A camera mast turns on a crossed roller bearing, 50 × 80 × 13 mm, and this part drives it and clamps the bearing's inner ring from below. Heights are from the base's underside. The bearing's lower face is at 20; a table fills its bore from above down to 23.5 and sends four M4 down on a 39 mm circle. An 18-tooth pinion of module 1 stands 45 mm from the axis, with its teeth from 9 to 16. The base's top is at 6.5. A fixed clamp ring lies from 17 to 20 outside radius 36. Cables for the cameras pass up the middle and need 28 mm. Peak torque is 8 N m. Two a year.

At 45 mm between centres, an 18-tooth pinion calls for 72 teeth of module 1, a ratio of 4. At 8 N m the teeth carry 8 / 0.036 = 222 N, light work for a 7 mm face in quenched and tempered 42CrMo4. They are hobbed on a turned blank.

Gear and clamp are one piece. Above the teeth a 58 mm hub rises to the bearing and presses on its inner ring only, and a 3 mm spigot centres the gear in the ring's bore. It ends 0.5 mm short of the table, so the four M4 squeeze the ring and not the table.

The teeth stop at 16, 1 mm below the fixed clamp ring, because their tips reach radius 37 and would touch it. The M4 threads go right through, and a 28 mm bore with chamfered ends passes the cables.

CAD program (FreeCAD, mm):

```python
"""Pan gear."""

import math
import FreeCAD as App
import Part
from FreeCAD import Vector


def circle_of(radius, count, start=0):
    angles = [math.radians(start + 360 * k / count) for k in range(count)]
    return [(radius * math.cos(a), radius * math.sin(a)) for a in angles]


LEAD = 0.5  # lead-in chamfer
PAN_BORE = 28
PAN_BEARING = (50, 80, 13)
PAN_BEARING_Z = 20
PAN_GEAR_BOLTS = circle_of(19.5, 4, 45)
PAN_MODULE = 1
PAN_TEETH = 72
PAN_GEAR_Z = 9
PAN_FACE = 7


def involute(module, teeth, backlash):
    """One flank from root to tip, as (radius, angle from the tooth's middle)."""
    pitch, roll = module * teeth / 2, lambda a: math.tan(a) - a
    base, root, tip = pitch * math.cos(math.radians(20)), pitch - 1.25 * module, pitch + module
    half = (math.pi * module / 2 - backlash) / (2 * pitch) + roll(math.radians(20))
    low = max(base, root)
    flank = [(r, half - roll(math.acos(base / r))) for r in (low + (tip - low) * k / 4 for k in range(5))]
    return [(root, flank[0][1])] * (root < base) + flank


def spur_teeth(module, teeth, z, width):
    """Involute teeth, 20 degrees, with one tooth on +x."""
    flank = involute(module, teeth, 0.08 * module)
    tooth = [(r, -a) for r, a in flank] + flank[::-1]
    points = [Vector(r * math.cos(2 * math.pi * k / teeth + a), r * math.sin(2 * math.pi * k / teeth + a), z)
              for k in range(teeth) for r, a in tooth]
    wheel = Part.Face(Part.makePolygon(points + points[:1]))
    return wheel.extrude(Vector(0, 0, width))


teeth_top, spigot = PAN_GEAR_Z + PAN_FACE, (PAN_BEARING[0] - 0.02) / 2
gear_top = PAN_BEARING_Z + 3
height = gear_top - PAN_GEAR_Z

# its hub clamps the bearing's inner ring
gear = spur_teeth(PAN_MODULE, PAN_TEETH, PAN_GEAR_Z, PAN_FACE)
gear = gear.multiFuse([
    Part.makeCylinder(spigot + 4, PAN_BEARING_Z - teeth_top, Vector(0, 0, teeth_top)),
    Part.makeCylinder(spigot, gear_top - PAN_BEARING_Z, Vector(0, 0, PAN_BEARING_Z)),
]).removeSplitter()
gear = gear.cut(Part.makeCylinder(PAN_BORE / 2, height, Vector(0, 0, PAN_GEAR_Z)))

# lead-ins at both ends of the bore and on the spigot
leads = [e for e in gear.Edges if isinstance(e.Curve, Part.Circle)
         and min(abs(e.Curve.Center.z - z) for z in (PAN_GEAR_Z, gear_top)) < 1e-4]
gear = gear.makeChamfer(LEAD, leads)

bolts = [Part.makeCylinder(4 / 2, height, Vector(x, y, PAN_GEAR_Z)) for x, y in PAN_GEAR_BOLTS]
gear = gear.cut(bolts)

result = gear
Part.show(result)
```
